Slings lift a 220 kg machine by round pegs that stick out of its 5 mm steel side walls. The wall is too thin to hold a peg upright by itself, so each peg needs a reinforcement on the wall's outer face.

The peg is 20 mm in diameter. Its axis lies 26 below the wall's top edge and 30 from its end. Nothing may stand above the top edge or past the end. A sling can bear as far as 38 mm out from the wall, and in the worst case two pegs carry everything, so count on 1,100 N each. Wall and peg are mild steel, and all is welded and painted together. Three such places per machine make 180 pieces a year.

The sling tries to tip the peg: 1,100 N x 40.5 mm = 45 N m about the middle of the wall. The piece must lengthen the peg's seat and spread this moment up and down.

A piece of S235 flat bar, 30 x 8, sawn to 60 and drilled, does it. Stock width and thickness stay as bought. With the pad, the peg is held over 13 mm instead of 5. At the pad's ends the moment becomes a pair of forces of 45 / 0.06 = 750 N on the wall.

The hole is 20.25, for an easy fit before welding. It sits off-centre, 26 from the upper end and 34 from the lower, so the pad ends flush with the wall's top. Beside the hole 4.9 remains on each side: 1,100 / (2 x 4.9 x 8) = 14 MPa. The wall's end is still 15 away, which leaves room for the weld.

The model, in build123d:

```python
"""Peg pad. Spreads a peg's load over the side frame; about the peg's axis."""

from build123d import *

STAND_H = 335
BASE_T = 5
DECK_Z = STAND_H + BASE_T
PEG_D = 20
PEG_Z = 314
PAD_W, PAD_H, PAD_T = 30, 60, 8
DOWN = (0, 0, -1)
ON_END = (Align.CENTER, Align.CENTER, Align.MIN)
CUT = Mode.SUBTRACT
HOLES = []


def block(x0, x1, y0, y1, z0, z1, mode=Mode.ADD):
    with Locations((min(x0, x1), min(y0, y1), min(z0, z1))):
        Box(abs(x1 - x0), abs(y1 - y0), abs(z1 - z0), align=Align.MIN, mode=mode)


def barrel(d, length, along, *starts, mode=Mode.ADD):
    with Locations(*[Plane(start, z_dir=along) for start in starts]):
        Cylinder(d / 2, length, align=ON_END, mode=mode)


def hole(kind, d, depth, along, mouths, **more):
    HOLES.extend(dict(kind=kind, d=d, depth=depth, at=tuple(mouth), along=tuple(along), **more) for mouth in mouths)
    barrel(d, depth, along, *mouths, mode=CUT)


def drill(d, depth, along, *mouths):
    """A through hole."""
    hole("drill", d, depth, along, mouths, through=True)


with BuildPart() as pad:
    block(-PAD_W / 2, PAD_W / 2, DECK_Z - PEG_Z - PAD_H, DECK_Z - PEG_Z, 0, PAD_T)
    drill(PEG_D + 0.25, PAD_T, DOWN, (0, 0, PAD_T))

result = pad.part
```
